A motor's terminal box has a lid that can point its cable end to the rear or the front. The lid overhangs the box there and is open underneath. Design the piece between box and lid. The datum is the middle of the four lid screws.

- Box top: 86 x 56, narrowing to 54 wide at the rear. M3 screws at ±38.5 and ±23.5 pass through.
- The lid's joint face lies 8 above the box's top.
- The lid reaches 51.5 from the middle at its cable end, and that underside must be closed.
- A 1.5 mm rubber gasket on each side, to be squeezed by about 20%.
- Lid and piece may only be turned together. The lid's hollow is 34 wide and reaches to 48.5 at the cable end; at the other end it stops at 38.6.
- Wires and plugs pass through the middle.
- Earth contact from box to lid; IP65; the lid must be easy to prise off.
- 6,000 a year.

Two gaskets at 1.2 mm leave 5.6 mm of the 8 for the frame. It is die-cast in A380, parted at its top face, and needs no machining.

The squeeze should not depend on the fitter's arm. At each corner a bare pad stands 1.2 mm proud on both faces. The screws draw metal onto metal there, which stops the gaskets at 20% and carries the earth.

The frame is 56 wide all along, since it must fit either way round, and stands out by 1 mm a side at the box's narrow end. The opening is 77 x 47, stepped in round the screws, so the wall is 4.5 mm at the top. It widens downward by 3.5° for the die.

Toward the cable end a sill 3.6 mm deep runs out to 51.5 and closes the lid's overhang.

A lug of 3.2 mm diameter stands 41 mm from the middle on that side. It has room in the lid's hollow. If the lid alone is turned, its solid end wall rides on the lug and it cannot close.

Notches 10 mm long in both sides and the front take a screwdriver under the lid.

The model, in CadQuery:

```python
"""Box frame. z = 0 is the seat of the lid's gasket."""

import math
import cadquery as cq

RIB_DRAFT = 1.5
BOX_L = 86
BOX_W = 56
BOX_R = 3
BOX_SCREW_X, BOX_SCREW_Y = 38.5, 23.5
BOX_OPENING = (77, 47)
GASKET_SET = 1.2
FRAME_H, SILL_H = 5.6, 3.6
PRY_AT, PRY_L, PRY_H, PRY_DEPTH = -2, 10, 1, 1.2
LUG_AT, LUG_D, LUG_H = (-41, 3.3), 3.2, 3  # keys the lid to the frame, so that they turn round only together
LID_END = -51.5  # the lid overhangs the box at its cable end
CLEARANCE = {3: 3.4, 4: 4.5, 5: 5.5}


def tan(degrees):
    return math.tan(math.radians(degrees))


def four(x, y):
    """A point and its three mirror images."""
    return [(x, y), (-x, y), (-x, -y), (x, -y)]


BOX_SCREWS = four(BOX_SCREW_X, BOX_SCREW_Y)


def outline(points):
    """A wire through corners (u, v) or (u, v, corner radius)."""
    corners = [cq.Vector(p[0], p[1], 0) for p in points]
    face = cq.Face.makeFromWires(cq.Wire.makePolygon(corners, close=True))
    for p, corner in zip(points, corners):
        if len(p) > 2 and p[2]:
            vertex = min(face.Vertices(), key=lambda v: (v.Center() - corner).Length)
            face = face.fillet2D(p[2], [vertex])
    return face.outerWire()


def both_sides(half):
    """An outline that is symmetric about the u axis, from its upper half."""
    return [*half, *[(p[0], -p[1], *p[2:]) for p in reversed(half)]]


def tapered(wire, depth, taper):
    """A solid from a wire on z = 0 down to a depth, narrower there if the taper is positive."""
    end = wire.offset2D(-depth * tan(taper), "intersection")[0]
    return cq.Solid.makeLoft([wire, end.moved(cq.Location(cq.Vector(0, 0, -depth)))], True)


def box_outline():
    """The frame in plan, without its sill."""
    return both_sides([(BOX_L / 2, BOX_W / 2, BOX_R), (-BOX_L / 2, BOX_W / 2, BOX_R)])


def box_opening():
    """The way through frame and gaskets, clear of the four screws."""
    x, y = BOX_OPENING[0] / 2, BOX_OPENING[1] / 2
    return both_sides([(x, y - 5, 1), (x - 5, y - 5, 3), (x - 5, y, 1), (5 - x, y, 1), (5 - x, y - 5, 3), (-x, y - 5, 1)])


def frame_notches():
    """A notch on each side and one in front, to prise the lid off."""
    sides = cq.Workplane().pushPoints([(PRY_AT, BOX_W / 2), (PRY_AT, -BOX_W / 2)]).box(PRY_L, 2 * PRY_DEPTH, 2 * PRY_H)
    front = cq.Workplane(origin=(BOX_L / 2, 0, 0)).box(2 * PRY_DEPTH, PRY_L, 2 * PRY_H)
    return sides.union(front)


frame = cq.Workplane(obj=tapered(outline(box_outline()), FRAME_H + GASKET_SET, 2))
frame = frame.union(cq.Workplane().add(outline(box_outline())).toPending().extrude(GASKET_SET))

# a bare pad is left at each corner of both faces: the screws draw up on metal, which sets the gaskets' squeeze and earths frame and lid
for z in (0, -FRAME_H - GASKET_SET):
    for length, width in ((2 * BOX_SCREW_X, 2 * BOX_W), (2 * BOX_L, 2 * BOX_SCREW_Y)):
        frame = frame.cut(cq.Workplane(origin=(0, 0, z)).box(length, width, GASKET_SET, centered=(True, True, False)))

# the sill under the lid's overhang
sill = (
    cq.Workplane(cq.Plane(origin=(LID_END, 0, 0), xDir=(0, 0, 1), normal=(-1, 0, 0)))
    .polyline(both_sides([(0, BOX_W / 2 - 0.1), (-SILL_H, BOX_W / 2 - 0.3)]))
    .close()
    .extrude(-(-LID_END - BOX_L / 2 + BOX_R + 0.5))
    .edges("|X and <Z")
    .fillet(SILL_H - 0.4)
)
# its end has the draft of the ribs
end_draft = (
    cq.Workplane("XZ")
    .polyline([
        (LID_END - SILL_H * tan(RIB_DRAFT), SILL_H),
        (LID_END + 2 * SILL_H * tan(RIB_DRAFT), -2 * SILL_H),
        (LID_END - 1, -2 * SILL_H),
        (LID_END - 1, SILL_H),
    ])
    .close()
    .extrude(BOX_W, both=True)
)
frame = frame.union(sill.cut(end_draft))

frame = frame.cut(cq.Workplane(obj=tapered(outline(box_opening()), FRAME_H, -3.5)))

for x, y in BOX_SCREWS:
    screw_hole = cq.Solid.makeCone(
        CLEARANCE[3] / 2 + 0.4,
        CLEARANCE[3] / 2 - 0.04,
        FRAME_H + 2 * GASKET_SET,
        pnt=cq.Vector(x, y, -FRAME_H - GASKET_SET),
    )
    frame = frame.cut(cq.Workplane(obj=screw_hole))

frame = frame.cut(frame_notches())

# the lug stands in the lid's hollow at the cable end; a lid that lies the other way round rides on it
lug = cq.Solid.makeCone(LUG_D / 2, LUG_D / 2 - 0.3, GASKET_SET + LUG_H, pnt=cq.Vector(*LUG_AT, 0))
frame = frame.union(cq.Workplane(obj=lug))

result = frame
```
